Twelve M10 cap screws clamp a robot's cast aluminium lower arm to the reducer that swings it. Their 16 mm heads would press into the aluminium, so something has to go between.
- Screws: on a 108 mm circle, the first at 15° from the arm's length, evenly spaced, each tightened to about 30 kN.
- Arm: a milled ring face from 80 to 130 mm diameter, concentric with the screws; raw casting stands inside and outside it. The holes in the arm are 11 mm.
- The aluminium should see no more than about 100 MPa.
- One per robot, 200 robots a year.

Straight under a head the aluminium would carry 30,000 N on π/4 × (16² − 11²) = 106 mm², or 283 MPa, which dents A356. A 4 mm steel ring spreads the load at about 45° to a circle of 24 mm. That gives roughly 340 mm² and 88 MPa.

One ring is easier to fit than twelve thick washers, and it can't turn with the screws. It is laser cut from S235 sheet: 128 mm outside and 84 mm inside, so it lies on the milled face with 1 to 2 mm to spare at each edge. The twelve holes are 11 mm, the same as the arm's. It needs no machining.

The model, in build123d:

```python
"""Hub ring."""

import math
from typing import NamedTuple
from build123d import *

DRILL_POINT = 140
PITCH = {3: 0.5, 4: 0.7, 5: 0.8, 6: 1, 8: 1.25, 10: 1.5, 12: 1.75, 20: 1.5}
TAP_DRILL = {3: 2.5, 4: 3.3, 5: 4.2, 6: 5, 8: 6.8, 10: 8.5, 12: 10.2, 20: 18.5}
CLEAR = {3: 3.4, 4: 4.5, 5: 5.5, 6: 6.6, 8: 9, 10: 11, 12: 13.5, 16: 18}
WAYS = {"+X": (1, 0, 0), "-X": (-1, 0, 0), "+Y": (0, 1, 0), "-Y": (0, -1, 0), "+Z": (0, 0, 1), "-Z": (0, 0, -1)}
CUT = Mode.SUBTRACT


def facing(way, origin=(0, 0, 0)):
    """A plane whose z points that way."""
    return Plane(origin, x_dir=(0, 1, 0) if way[1] == "X" else (1, 0, 0), z_dir=WAYS[way])


def polar(r, degrees):
    return r * math.cos(math.radians(degrees)), r * math.sin(math.radians(degrees))


def circle_of(count, pcd, first=0, centre=(0, 0)):
    return [(centre[0] + u, centre[1] + v) for u, v in (polar(pcd / 2, first + 360 * k / count) for k in range(count))]


def oblong(u0, u1, v0, v1, r=0):
    return [(u0, v0, r), (u1, v0, r), (u1, v1, r), (u0, v1, r)]


def bends(outline):
    """For each corner (u, v, radius) of a closed outline: where its arc starts, its middle, where it ends, its radius (negative clockwise)."""
    out = []
    for before, corner, after in zip(outline[-1:] + outline[:-1], outline, outline[1:] + outline[:1]):
        p, r = Vector(*corner[:2]), corner[2] if len(corner) > 2 else 0
        a, b = (Vector(*before[:2]) - p).normalized(), (Vector(*after[:2]) - p).normalized()
        if not r:
            out.append((p, p, p, 0))
            continue
        half = math.acos(a.dot(b)) / 2
        out.append((p + a * (r / math.tan(half)), p + (a + b).normalized() * (r / math.sin(half) - r), p + b * (r / math.tan(half)), math.copysign(r, b.cross(a).Z)))
    return out


def sketch(outline, at=Plane.XY):
    """The face inside an outline of corners (u, v) or (u, v, radius); it looks along the plane's z."""
    turns, edges = bends(list(outline)), []
    for (start, middle, end, r), following in zip(turns, turns[1:] + turns[:1]):
        if r:
            edges.append(Edge.make_three_point_arc(start, middle, end))
        if (following[0] - end).length > 1e-6:
            edges.append(Edge.make_line(end, following[0]))
    face = Face(Wire(edges))
    return at.from_local_coords(face if face.normal_at().Z > 0 else -face)


def spin(profile, at=Plane.XY, mode=Mode.ADD):
    """Revolves a profile of (radius, z) about the plane's z."""
    return revolve(sketch(profile, Plane(at.origin, x_dir=at.x_dir, z_dir=-at.y_dir)), Axis(at.origin, at.z_dir), mode=mode)


def ring(outer, inner, z0, z1, at=Plane.XY, mode=Mode.ADD):
    return spin(oblong(inner / 2, outer / 2, z0, z1), at, mode)


def slab(outline, z0, z1, at=Plane.XY, mode=Mode.ADD):
    return extrude(sketch(outline, at.offset(z0)), z1 - z0, dir=at.z_dir, mode=mode)


def drill_size(holes):
    return TAP_DRILL[holes.d] if holes.tapped else round(holes.d - 0.2, 1) if holes.reamed else holes.d


def drilled_depth(holes):
    """How deep the drill's full diameter goes: three pitches past a blind thread, and 0.6 past a reamer."""
    return holes.depth + holes.blind * (3 * PITCH[holes.d] if holes.tapped else 0.6 * holes.reamed)


def cut_holes(*patterns, above=0):
    for holes in patterns:
        r, (sink, sunk) = holes.d / 2, holes.sink
        profile = [(0, above), (sink / 2, above), (sink / 2, -sunk), (r, -sunk)] if sink else [(0, above), (r, above)]
        profile = [p for k, p in enumerate(profile) if p not in profile[:k]] + [(r, -holes.depth)]
        if holes.blind and (holes.tapped or holes.reamed):
            r = drill_size(holes) / 2
            profile += [(r, -holes.depth), (r, -drilled_depth(holes))]
        profile.append((0, -drilled_depth(holes) - holes.blind * r / math.tan(math.radians(DRILL_POINT / 2))))
        tool = Solid.revolve(sketch(profile, Plane.XZ), 360, Axis.Z)
        add([tool.moved(facing(holes.way, p).location) for p in holes.points], mode=CUT)


HUB_CIRCLE = 108
CARRIER_2_SPOTS = circle_of(12, HUB_CIRCLE, 15)
RING_THICK = 4                                          # enough to spread the load of the screws' heads


class Flat(NamedTuple):
    thickness: float
    outline: object     # corners, or a diameter
    rounds: tuple = ()  # x, y, diameter
    windows: tuple = ()
    threads: tuple = ()


def sized(spots, d):
    return [(*spot, d) for spot in spots]


HUB_RING = Flat(RING_THICK, HUB_CIRCLE + 20, [*sized(CARRIER_2_SPOTS, CLEAR[10]), (0, 0, HUB_CIRCLE - 24)])
flat = HUB_RING

with BuildPart() as piece:
    if isinstance(flat.outline, list):
        slab(flat.outline, 0, flat.thickness)
    else:
        ring(flat.outline, 0, 0, flat.thickness)
    for x, y, d in flat.rounds:
        ring(d, 0, 0, flat.thickness, facing("+Z", (x, y, 0)), CUT)
    for window in flat.windows:
        slab(window, 0, flat.thickness, mode=CUT)
    cut_holes(*flat.threads)

result = piece.part
```
